Two of these lie on top of a pallet shuttle and touch the pallet. Each takes 750 kg through three wooden runners, 100 mm wide, that lie across it; the outer ones may begin 400 from the middle. A runner may bear on one edge only.

Origin: the plate's middle, x outward. Underneath is an aluminium beam from x = 0 to 44.5, 920 long. It has sockets at x = 26, y = ±40 and ±380, for studs with M6 screws that come up from below. Cone screws in the beam's outer side hold the studs down in their sockets. The beam rises through a deck slot, from x = -18 to 47 and 924 long, which the plate should cover when lowered. The deck's sheet is then 5.3 below the plate.

The pallet must not slip when the vehicle brakes at 1 m/s². Nothing may stand above the top face. The plate has to come off for service. Build rate: 400 a year.

The inner edge overhangs the beam, and that sets the thickness. If a runner's 2.45 kN all bears 61 mm inside the beam, the moment is 150 N m. An outer runner may lie on only 77 mm of the plate's length, and tread grooves take 0.8 mm, so stress is 150,000 / (77 x 11.9² / 6) = 83 MPa. Steel plate of 12.7 mm, S355, carries that with room for wear.

At 122 x 954 it covers the slot on every side. It is laser cut. Left sharp, the edges of its outline could cut hands, so they are all broken by 0.3, above and below, before the plate is coated.

Near each end the top has twelve milled grooves, 42 x 8 and 0.8 deep, in a basket weave. They lie both ways, so they add grip in both directions of travel.

Four M6 threads enter from below, 8.7 deep in a 10.7 hole, so the top stays closed. The plate is powder coated yellow.

CAD program (build123d, mm):

```python
"""Lifting plate."""

from functools import cache
from build123d import *

X, Y, Z = Vector(1, 0, 0), Vector(0, 1, 0), Vector(0, 0, 1)
PITCH = {3: 0.5, 4: 0.7, 5: 0.8, 6: 1, 8: 1.25, 10: 1.5, 12: 1.75}
TAP_DRILL = {3: 2.5, 4: 3.3, 5: 4.2, 6: 5, 8: 6.8, 10: 8.5, 12: 10.2}
PLATE = (122, 954, 12.7)
EDGE_BREAK = 0.3  # on the laser-cut edges, for hands
PLATE_X = 379
TREAD_GROOVE, TREAD_FIELD, TREAD_Y = (42, 8), 50, 378
TREAD_DEPTH = 0.8
PLATE_STUD_X, PLATE_STUDS_Y = 405, (-380, -40, 40, 380)


def facing(at, way, across=None):
    """A place whose z points that way."""
    return Plane(origin=at, z_dir=way, x_dir=across or (Y if abs(way.X) > 0.5 else X)).location


UP = (Align.CENTER, Align.CENTER, Align.MIN)


def drill(spots, way, d, depth):
    with Locations(*[facing(at, way) for at in spots]):
        Cylinder(d / 2, depth, align=UP, mode=Mode.SUBTRACT)


def tap(spots, way, m, depth):
    """Blind threads, drilled two pitches deeper."""
    drill(spots, way, TAP_DRILL[m], depth + 2 * PITCH[m])
    drill(spots, way, m, depth)


def tread_sketch():
    """A basket weave: four fields of three grooves, each field square to its neighbours."""
    with BuildSketch() as weave:
        with PolarLocations(0, 4), Locations((TREAD_FIELD / 2, TREAD_FIELD / 2)), GridLocations(TREAD_FIELD / 3, 0, 3, 1):
            SlotOverall(*TREAD_GROOVE, rotation=90)  # round ends
    return Pos(0, TREAD_Y) * weave.sketch


@cache
def make_lifting_plate():
    """Held by four studs under it, with a tread against slipping at each end. It lifts off once the cone screws are out. z = 0 is its underside."""
    with BuildPart() as plate:
        with BuildSketch():
            RectangleRounded(*PLATE[:2], 3)
        extrude(amount=PLATE[2])
        levels = plate.edges().group_by(Axis.Z)
        chamfer(levels[0] + levels[-1], EDGE_BREAK)
        with BuildSketch(Plane.XY.offset(PLATE[2])), PolarLocations(0, 2):
            add(tread_sketch())
        extrude(amount=-TREAD_DEPTH, mode=Mode.SUBTRACT)
        tap([(PLATE_STUD_X - PLATE_X, y, 0) for y in PLATE_STUDS_Y], Z, 6, 8.7)
    return plate.part


result = make_lifting_plate()
```
